A driverless feed wagon steers by a wheel pair under a slewing ring. Design the part that holds ring and steering gearmotor to the chassis and keeps their gears in mesh. Datum is the steering axis, x forward, in mm. The ring hangs below: 295 outside, 35 high, twelve M10 screws on a 270 circle, its turning inner part 228 across. The gearmotor stands on top at x = -202.5 ± 0.05, with a 60 spigot pointing down and M8 threads at ±50 and ±72 from its centre. Above lies a welded plate, out of flat by up to 1, with a window for the gearmotor and M12 threads at (178, ±70), (50, ±180), (-100, ±160) and (-240, ±120). The wheels push up with 27.5 kN and steer with 900 Nm at most. Our mill takes 500 x 420. We need 30 a year.

The gears need an exact centre distance, and the plate above is only as good as its welds. So I make a loose plate that never sees a weld: S355, 19.05 thick, 480 x 410 to fit the mill. The laser cuts the outline and the large openings, and the screw holes are drilled. The mill then takes the ring's recess, 295.06 wide and 2 deep, and the 60 bore in one set-up, which fixes the 202.5. Four 6.6 holes hold the plate on the table.

A 242.5 opening keeps clear of the turning ring. The M10 threads get 17 of depth. Eight 13.5 holes take the M12 bolts, with shims picked at each one so that the plate stays flat. The wheel load presses it against those shims. From the ring's screws to the nearest bolts is about 52, which gives some 30 MPa in bending.

The part in build123d (millimetres):

```python
"""Steering carrier. About the steering axis. The recess seats and centres the slewing ring, and the bore the gearmotor. It is bolted under the steering plate, on shims whose gauges are picked so that it stays flat."""

import math
from build123d import *

T19 = 19.05
CLEAR = {3: 3.4, 4: 4.5, 5: 5.5, 6: 6.6, 8: 9, 10: 11, 12: 13.5, 14: 15.5, 16: 17.5, 20: 22}  # ISO 273 clearance holes
STEER_X = -1330
SLEW_OD = 295
SLEW_PITCH = 227.5
SLEW_PCO = 270
SLEW_RECESS = 2
SLEW_SEAT_D = SLEW_OD + 0.06
STEER_PILOT = 60
CARRIER = (480, 410)
CARRIER_X = -35
CARRIER_BOLTS = [(x, s * y) for x, y in ((178, 70), (50, 180), (-100, 160), (-240, 120)) for s in (1, -1)]
MODULE = 5
GEAR_TEETH = 64
PINION_TEETH = 17
PINION_X = STEER_X - MODULE * (GEAR_TEETH + PINION_TEETH) / 2
STEER_BOLTS = (50, 72)
X, Y, Z = Vector(1, 0, 0), Vector(0, 1, 0), Vector(0, 0, 1)
SIDES = (1, -1)
UP = (Align.CENTER, Align.CENTER, Align.MIN)


def polar(r, degrees):
    return r * math.cos(math.radians(degrees)), r * math.sin(math.radians(degrees))


def circle_of(pcd, count, start=0):
    return [polar(pcd / 2, start + 360 * k / count) for k in range(count)]


def corners(x, y):
    return [(sx * x, sy * y) for sx in SIDES for sy in SIDES]


def frame(origin, x, z):
    return Plane(origin=origin, x_dir=x, z_dir=z).location


def facing(origin, way):
    """A place whose z axis points that way."""
    return frame(origin, Y if abs(Vector(way).X) > 0.9 else X, way)


def pierce(d, *points):
    """Round holes in the open sketch."""
    with Locations(*points):
        Circle(d / 2, mode=Mode.SUBTRACT)


def boss(d, length, way, *points, mode=Mode.ADD):
    """Cylinders in the open part, from the points on along way."""
    with Locations(*[facing(p, way) for p in points]):
        Cylinder(d / 2, length, align=UP, mode=mode)


def drill(d, depth, way, *points):
    boss(d, depth, way, *points, mode=Mode.SUBTRACT)


SLEW_OUTER_BOLTS = circle_of(SLEW_PCO, 12, 15)
STEER_FEET = corners(*STEER_BOLTS)
SLEW_WAY, STEER_TOOLING = SLEW_PITCH + 15, [(x, s * y) for x, y in ((140, 160), (-180, 170)) for s in SIDES]

with BuildPart() as carrier:
    with BuildSketch():
        with Locations((CARRIER_X, 0)):
            RectangleRounded(*CARRIER, 60)
        pierce(SLEW_WAY, (0, 0))
        pierce(10, *SLEW_OUTER_BOLTS)
        pierce(STEER_PILOT, (PINION_X - STEER_X, 0))
        pierce(CLEAR[12], *CARRIER_BOLTS)
        pierce(CLEAR[6], *STEER_TOOLING)
        pierce(CLEAR[8], *[(PINION_X - STEER_X + x, y) for x, y in STEER_FEET])
    extrude(amount=T19)
    drill(SLEW_SEAT_D, SLEW_RECESS, Z, (0, 0, 0))

result = carrier.part
```
